We need the top shell of a 30 x 60 mm servo, 30,000 a year, which closes the gearbox against splashes and hangs the servo in its frame. From the deck below (height 0, origin at the plan's centre, output end +y) it holds a 16 x 4 mm bearing for an 8 mm shaft at y 15, from 14.8 up, and 6 x 3.6 mm bushes at y -1.2 and -15.2, from 14.7 and 15.5 up; it rests on the frame at 9.4, with screws in rubber grommets for 5.5 mm holes on a 17 x 69 mm pattern, and is screwed to the deck at x ±12, y 27, 6 and -27. A 25.3 mm gear turns at y 15 between 4.9 and 10.9, carrying a 2.5 mm pin at 9.2 mm radius, up to 14.4, which the cover must stop at ±95° against 390 N; the bearing brings 370 N, and a horn pulls sideways with 130 N at 28.1. Wheels also turn on the bushes' axes: up to 22.6 mm across at y -1.2, reaching up to 14.3, and 23.3 mm at y -15.2, up to 4.5. Above the bearing the shaft narrows to a 6.2 mm neck under a 7.1 mm spline; a 6 x 1 mm O-ring on the neck, at 20.8, seals in the cover's hole, and a gasket seals the rim.

Bearing seats, stops and mounting tabs in one piece call for a moulding, and PA6-GF30 has the stiffness for them. Walls are 1.6 mm and the roof 2.

The side pull tips the servo with 130 x 18.7 = 2,430 N mm about the frame's face. Over 17 mm and two ends that is 71 N a hole, 4.5 mm from the wall; a 3.3 mm tab sees about 13 MPa. The mounting holes open to the ends through 4 mm slots.

The bearing presses up to a shoulder inside a 19.4 mm ring, and webs tie this ring to the bush bosses. Outside, a rib 1.1 mm high puts back some plastic over the bush seats, where the roof gets down to 1 mm.

Each stop rib cradles the pin 0.6 mm deep and is strutted to the middle screw's pillar. Those pillars are slim, 2.15 mm in radius, and clear the 25.3 mm gear by about a quarter of a millimetre.

The model, in CadQuery:

```python
"""Gear cover. z = 0 is the servo's underside; the deck, from which the brief counts heights, is at z = 39.9."""

from math import copysign, cos, radians, sin, tan
import cadquery as cq

LENGTH, WIDTH, HEIGHT = 60, 30, 60
CORNER_R = 3
DRAFT = 0.5
EDGE_R, LEAD_IN, EDGE_BREAK = 0.3, 0.3, 0.15
WALL = 1.6
ROOF_T = 2
INSIDE_R = 0.6
UPPER_SEAM = 39.5
SEAM_GAP = 0.8
DECK = UPPER_SEAM + SEAM_GAP / 2
ROOF = HEIGHT - ROOF_T
OUTPUT_Y = 15


class Gear:
    def __init__(self, module, teeth, face):
        self.module, self.teeth, self.face = module, teeth, face


SECOND_PINION, THIRD_WHEEL = Gear(0.5, 12, 5.8), Gear(0.5, 44, 3)
THIRD_PINION, OUTPUT_GEAR = Gear(0.6, 13, 6.3), Gear(0.6, 41, 6)


def centres(pinion, wheel):
    return pinion.module * (pinion.teeth + wheel.teeth) / 2


MIDDLE_Y = OUTPUT_Y - centres(THIRD_PINION, OUTPUT_GEAR)
FAR_Y = MIDDLE_Y - centres(SECOND_PINION, THIRD_WHEEL)
OUTPUT, MIDDLE, FAR = [(0, y) for y in (OUTPUT_Y, MIDDLE_Y, FAR_Y)]
TRAVEL = 95
SLOPE_Y, SLOPE_ANGLE, CREASE_R = -21.3, 30, 2
BOSS_D, BOSS_H, BOSS_FLANK, SHAFT_HOLE_D = 15.2, 1.8, 57, 7.7
RIB_W, RIB_H, RIB_FLANK, RIB_BOSS_D = 4.8, 1.1, 45, 7.8
TAB_SPAN, TAB_W, TAB_T, TAB_Z, TAB_R, TAB_ROOT = 76.4, 27.8, 3.3, 49.3, 0.5, 1
MOUNT_PITCH, MOUNT_D, MOUNT_SLOT = (17, 69), 5.5, 4  # for screws in rubber mounting grommets
LABEL_DOWN = 5.4
RECESS_SIZE = (17.4, 7.8)
FILM_T = 0.2
BEARING_RING_D, BUSH_BOSS_D, WEB_T = 19.4, 9, 1.2
STOP_R = 9.2
STOP_D = 2.5
STOP_RIB_T, STOP_RIB_CLEAR, STOP_CRADLE, STRUT_T = 2.4, 0.5, 0.6, 2.2
SCREW_X, SCREW_END_Y, SCREW_MID_Y = 12, 27, 6
BACK_SCREWS, MID_SCREWS, SLOPE_SCREWS = [[(-SCREW_X, y), (SCREW_X, y)] for y in (SCREW_END_Y, SCREW_MID_Y, -SCREW_END_Y)]
CORNER_SCREWS = BACK_SCREWS + SLOPE_SCREWS
WELL_D, TOP_SEAT, SLOPE_SEAT, SEAT_T = 4.4, 57.8, 53.8, 1.6
CLEAR_D = 2.2
COVER_WAIST = 48
SLIM_PILLAR_R = 2.15
COLLAR_R = 3.2


class Bearing:
    def __init__(self, name, d, width, shoulder_hole):
        self.name, self.d, self.width = name, d, width
        self.shoulder_hole = shoulder_hole  # the case's shoulder bears on the outer ring only


UPPER_BEARING = Bearing("618/8", 16, 4, 14.2)
BEARING_PRESS = 0.06
SHOULDER_RELIEF = 0.3
UPPER_BEARING_Z = 54.7
BUSH_SEAT_D = 6
BUSH_L = 3.6
BUSH_PROUD = 0.1
UPPER_BUSH_Z = UPPER_BEARING_Z - BUSH_PROUD
FAR_BUSH_Z = 55.4
UPPER_SHOULDER_Z = UPPER_BEARING_Z + UPPER_BEARING.width
STOP_RIB_FROM = UPPER_BEARING.d / 2 + LEAD_IN + 0.1  # the stop ribs stand clear of the bearing's way in
OUTPUT_GEAR_Z = 44.8


def level(z):
    return cq.Workplane("XY", origin=(0, 0, z))


def drafted(height):
    """How far a wall leans in over that height."""
    return height * tan(radians(DRAFT))


def rounded(width, length, r):
    return cq.Sketch().rect(width, length).vertices().fillet(r)


def outline(z, height, inset=0, angle=DRAFT):
    """The plan of the case, drawn up or down with walls that lean in."""
    plan = rounded(WIDTH - 2 * inset, LENGTH - 2 * inset, max(CORNER_R - inset, 1))
    return level(z).placeSketch(plan).extrude(height, taper=angle)


def discs(z, d, height, places, angle=DRAFT):
    return level(z).pushPoints(places).circle(d / 2).extrude(height, taper=angle)


def corner_pillars(r, height):
    """Screw bosses of radius r, each run out into its corner."""
    places = [(x + copysign(r, x), y + copysign(r, y)) for x, y in CORNER_SCREWS]
    return level(ROOF).pushPoints(places).placeSketch(rounded(4 * r, 4 * r, r)).extrude(height, taper=DRAFT)


def middle_pillars(r, height):
    """Screw bosses of radius r, each run out into its wall."""
    places = [(x + copysign(r, x), y) for x, y in MID_SCREWS]
    return level(ROOF).pushPoints(places).slot2D(4 * r, 2 * r).extrude(height, taper=DRAFT)


def web(y1, y2, height):
    return level(ROOF).center(0, (y1 + y2) / 2).rect(WEB_T, y2 - y1).extrude(height, taper=DRAFT)


def slope(depth=0):
    """The cover's sloping face, or a plane so far under it."""
    normal = (0, -sin(radians(SLOPE_ANGLE)), cos(radians(SLOPE_ANGLE)))
    return cq.Workplane(cq.Plane((0, SLOPE_Y, HEIGHT), (1, 0, 0), normal)).workplane(offset=-depth)


def above_slope(depth=0):
    return slope(depth).rect(4 * WIDTH, 4 * WIDTH).extrude(HEIGHT)


def rim_edges(shell):
    """The edges between the walls and the roof with its slope."""
    walls = shell.faces().filter(lambda face: abs(face.normalAt().z) < 0.1)
    return walls.edges().filter(lambda edge: edge.BoundingBox().zmin > TAB_Z)


def stop_ribs():
    """Each cradles the stop pin at one end of its travel, and is strutted against the middle screw's pillar."""
    height = OUTPUT_GEAR_Z + OUTPUT_GEAR.face + STOP_RIB_CLEAR - ROOF
    end = cq.Plane((*OUTPUT, ROOF), (cos(radians(TRAVEL)), sin(radians(TRAVEL)), 0), (0, 0, 1))
    behind = -((STOP_D + STOP_RIB_T) / 2 - STOP_CRADLE)
    rib = (
        cq.Workplane(end)
        .center(behind, STOP_RIB_FROM + WIDTH / 4)
        .rect(STOP_RIB_T, WIDTH / 2)
        .extrude(height, taper=DRAFT)
    )
    heel = end.toWorldCoords((behind, STOP_RIB_FROM + STRUT_T / 2))
    pillar = cq.Vector(*MID_SCREWS[0], ROOF)
    strut = (
        cq.Workplane(cq.Plane((heel + pillar) * 0.5, pillar - heel, (0, 0, 1)))
        .rect((pillar - heel).Length, STRUT_T)
        .extrude(height, taper=DRAFT)
    )
    pin = cq.Workplane(end).center(0, STOP_R).circle(STOP_D / 2).extrude(height, taper=-DRAFT)
    return rib.union(strut).cut(pin).mirror("YZ", union=True)


def cover_room():
    """The hollow of the gear cover, with its seats and screw holes."""
    room = outline(DECK, ROOF - DECK, WALL).cut(above_slope(ROOF_T))
    room = room.faces(">Z").edges("<Y").fillet(CREASE_R)
    room = rim_edges(room).fillet(INSIDE_R)
    # Screw pillars; the middle pair is slim where it passes the gears
    room = (
        room.cut(corner_pillars(COLLAR_R, DECK - ROOF))
        .cut(middle_pillars(SLIM_PILLAR_R, DECK - ROOF))
        .cut(middle_pillars(COLLAR_R, TOP_SEAT - SEAT_T - ROOF))
    )
    # Bearing ring and bush bosses, tied by webs
    boss_h, far_boss_h = UPPER_BEARING_Z - ROOF, FAR_BUSH_Z + BUSH_PROUD - ROOF
    room = (
        room.cut(discs(ROOF, BEARING_RING_D, boss_h, [OUTPUT]))
        .cut(discs(ROOF, BUSH_BOSS_D, boss_h, [MIDDLE]))
        .cut(web(MIDDLE_Y, OUTPUT_Y, boss_h))
        .cut(discs(ROOF, BUSH_BOSS_D, far_boss_h, [FAR]))
        .cut(web(FAR_Y, MIDDLE_Y, far_boss_h))
        .cut(stop_ribs())
    )
    # Seats
    seats = [(OUTPUT, UPPER_BEARING.d - BEARING_PRESS, UPPER_BEARING_Z, UPPER_SHOULDER_Z),
             *[(place, BUSH_SEAT_D, z + BUSH_PROUD, z + BUSH_L) for place, z in ((MIDDLE, UPPER_BUSH_Z), (FAR, FAR_BUSH_Z))]]
    for place, d, rim, top in seats:
        room = room.union(level(rim).center(*place).circle(d / 2).extrude(top - rim))
        room = room.union(discs(rim, d + 2 * LEAD_IN, LEAD_IN, [place], 45))
    return (
        room.union(discs(UPPER_SHOULDER_Z, UPPER_BEARING.shoulder_hole, SHOULDER_RELIEF, [OUTPUT]))
        .union(discs(UPPER_SHOULDER_Z + SHOULDER_RELIEF, SHAFT_HOLE_D + 2 * LEAD_IN, LEAD_IN + EDGE_BREAK, [OUTPUT], 45))
        .union(discs(COVER_WAIST, CLEAR_D, DECK - COVER_WAIST, CORNER_SCREWS + MID_SCREWS, -DRAFT))
    )


def under_tabs():
    """What the mould's lower half takes off each end, where the wall is drafted downward from the tab."""
    return (
        level(DECK)
        .pushPoints([(0, -LENGTH / 2), (0, LENGTH / 2)])
        .box(2 * WIDTH, 2 * CORNER_R, TAB_Z - DECK, centered=(True, True, False))
        .cut(outline(TAB_Z, DECK - TAB_Z, drafted(TAB_Z - DECK)))
    )


def tabs():
    """Both mounting tabs with the bevel at their roots."""
    top, height = level(TAB_Z + TAB_T + TAB_ROOT), -TAB_T - TAB_ROOT
    # Fingers between and beside the screw slots, joined by a plate that ends in the screw holes
    middle_w = MOUNT_PITCH[0] - MOUNT_SLOT
    side_w = (TAB_W - MOUNT_PITCH[0] - MOUNT_SLOT) / 2
    side_x = (TAB_W - side_w) / 2
    middle = top.placeSketch(rounded(middle_w, TAB_SPAN, TAB_R)).extrude(height, taper=-DRAFT)
    sides = (
        top.pushPoints([(-side_x, 0), (side_x, 0)])
        .placeSketch(rounded(side_w, TAB_SPAN, TAB_R))
        .extrude(height, taper=-DRAFT)
    )
    holes = top.rarray(*MOUNT_PITCH, 2, 2).circle(MOUNT_D / 2).extrude(height, taper=DRAFT)
    plate = top.rect(TAB_W - MOUNT_SLOT, MOUNT_PITCH[1]).extrude(height).union(middle).union(sides).cut(holes)
    bevel = outline(TAB_Z + TAB_T, TAB_ROOT, drafted(TAB_Z - DECK) - TAB_ROOT + EDGE_BREAK, 45)
    return plate.intersect(
        level(TAB_Z).box(WIDTH, 2 * TAB_SPAN, TAB_T, centered=(True, True, False)).union(bevel)
    )


def label_recess():
    floor = cq.Face.makeFromWires(slope(FILM_T).center(0, -LABEL_DOWN).rect(*RECESS_SIZE).val())
    floor = floor.fillet2D(EDGE_R, floor.Vertices())
    return cq.Workplane(obj=cq.Solid.extrudeLinear(floor, cq.Vector(0, 0, 1)))


cover = outline(DECK, HEIGHT - DECK).cut(above_slope())
cover = cover.faces(">Z").edges("<Y").fillet(CREASE_R)
cover = rim_edges(cover).fillet(EDGE_R)
cover = cover.cut(under_tabs()).union(tabs())
# Shaft boss, and the rib over the two gear pins
rib = (
    level(HEIGHT)
    .center(0, (OUTPUT_Y + FAR_Y) / 2)
    .slot2D(OUTPUT_Y - FAR_Y + RIB_W, RIB_W, 90)
    .extrude(RIB_H, taper=RIB_FLANK)
)
cover = (
    cover.union(discs(HEIGHT, BOSS_D, BOSS_H, [OUTPUT], BOSS_FLANK))
    .union(rib)
    .union(discs(HEIGHT, RIB_BOSS_D, RIB_H + EDGE_BREAK, [MIDDLE], RIB_FLANK + 10))
    .cut(label_recess())
    .cut(cover_room())
    .cut(discs(HEIGHT + BOSS_H, SHAFT_HOLE_D, ROOF - HEIGHT - BOSS_H, [OUTPUT]))
)
for screws, seat in ((BACK_SCREWS + MID_SCREWS, TOP_SEAT), (SLOPE_SCREWS, SLOPE_SEAT)):
    cover = cover.cut(discs(HEIGHT, WELL_D, seat - HEIGHT, screws))
    cover = cover.cut(discs(COVER_WAIST, CLEAR_D, seat - COVER_WAIST, screws, -DRAFT))

result = cover
```
